Design the plate that holds a standard hobby servo in a robot joint, so that the servo can be slid out sideways for replacement. The datum is the servo's shaft, which must lie on the joint axis. The case is 40.4 × 19.8 mm, its middle 10 mm from the shaft along a line that slopes 45 degrees down toward the module's end plate. The lugs have holes on 48 × 10 mm for M3 screws. The end plate is 3 mm thick, its inner face 33 mm from the axis, from 19.5 mm above it to 32.5 mm below. It has a window 42 mm high, centred 6.5 mm below the axis. On the other side an end plate swings round the axis at 33 mm. Stall torque is 0.31 N m, and 90 plates are needed a year.

Sliding the servo out means an open notch instead of a closed window. The notch is 40.8 mm long, 0.2 mm of play at each end, and its back edge lies 9.9 mm from the axis. A 19.8 mm case pushed against it has its shaft on the axis. The plate's lower edge slopes at 45 degrees, flush with the servo's open side.

All four lug holes are cut at 3.2 mm, though two screws on a diagonal are enough: 49 mm apart, each takes 0.31 / 0.049 = 6.3 N at stall. The narrowest place is the 2.0 mm between a lug hole and the notch.

The plate reaches 18 mm past the axis. Its farthest corner there is 26.5 mm out, inside the end plate's 33 mm swing. A tab 41.85 mm high and 2.8 mm long keys into the window and is cemented. Laser-cut 3 mm acrylic gives the whole shape in one cut.

The part in CadQuery (millimetres):

```python
"""Servo plate."""

from math import cos, radians, tan
import cadquery as cq

SHEET, SIDE, MODULE = 3, 52, 72
RISE = 6.5  # the axis lies this far off the module's centre line
REACH = MODULE / 2 - SHEET
TOP, BOTTOM = SIDE / 2 - RISE, -SIDE / 2 - RISE
M3_HOLE = 3.2
WINDOW_H = 42
TAB = 2.8
TAB_PLAY = 0.15
LEAD_IN = 0.5
SERVO_PLATE_NOSE = 18
SERVO_TILT = 45
SERVO_PLAY = 0.2
SERVO_L, SERVO_W, SERVO_MID = 40.4, 19.8, 10  # SERVO_MID: from the shaft to the middle of the case
LUG_HOLES = [(SERVO_MID + x * 24, y * 5) for x, y in ((-1, 1), (1, -1), (-1, -1), (1, 1))]  # the first two take the screws

edge = -SERVO_W / 2 / cos(radians(SERVO_TILT))  # the slanted edge is flush with the servo's lower side
slope = tan(radians(SERVO_TILT))

plate = (
    cq.Workplane("XY")
    .polyline([
        (REACH, TOP),
        (-SERVO_PLATE_NOSE, TOP),
        (-SERVO_PLATE_NOSE, edge + SERVO_PLATE_NOSE * slope),
        ((edge - BOTTOM) / slope, BOTTOM),
        (REACH, BOTTOM),
    ])
    .close()
    .extrude(SHEET)
)
tab = (
    cq.Workplane("XY")
    .box(TAB, WINDOW_H - TAB_PLAY, SHEET, centered=(False, True, False))
    .edges("|Z and >X")
    .chamfer(LEAD_IN)
    .translate((REACH, -RISE, 0))
)

servo = cq.Workplane("XY").transformed(rotate=(0, 0, -SERVO_TILT))
# the servo seats on the back of its notch, which puts its shaft on the axis
notch = (
    servo.moveTo(SERVO_MID, -SERVO_PLAY / 2)
    .rect(SERVO_L + 2 * SERVO_PLAY, SERVO_W + SERVO_PLAY)
    .extrude(SHEET)
)
lug_holes = servo.pushPoints(LUG_HOLES).circle(M3_HOLE / 2).extrude(SHEET)

result = plate.union(tab).cut(notch).cut(lug_holes)
```
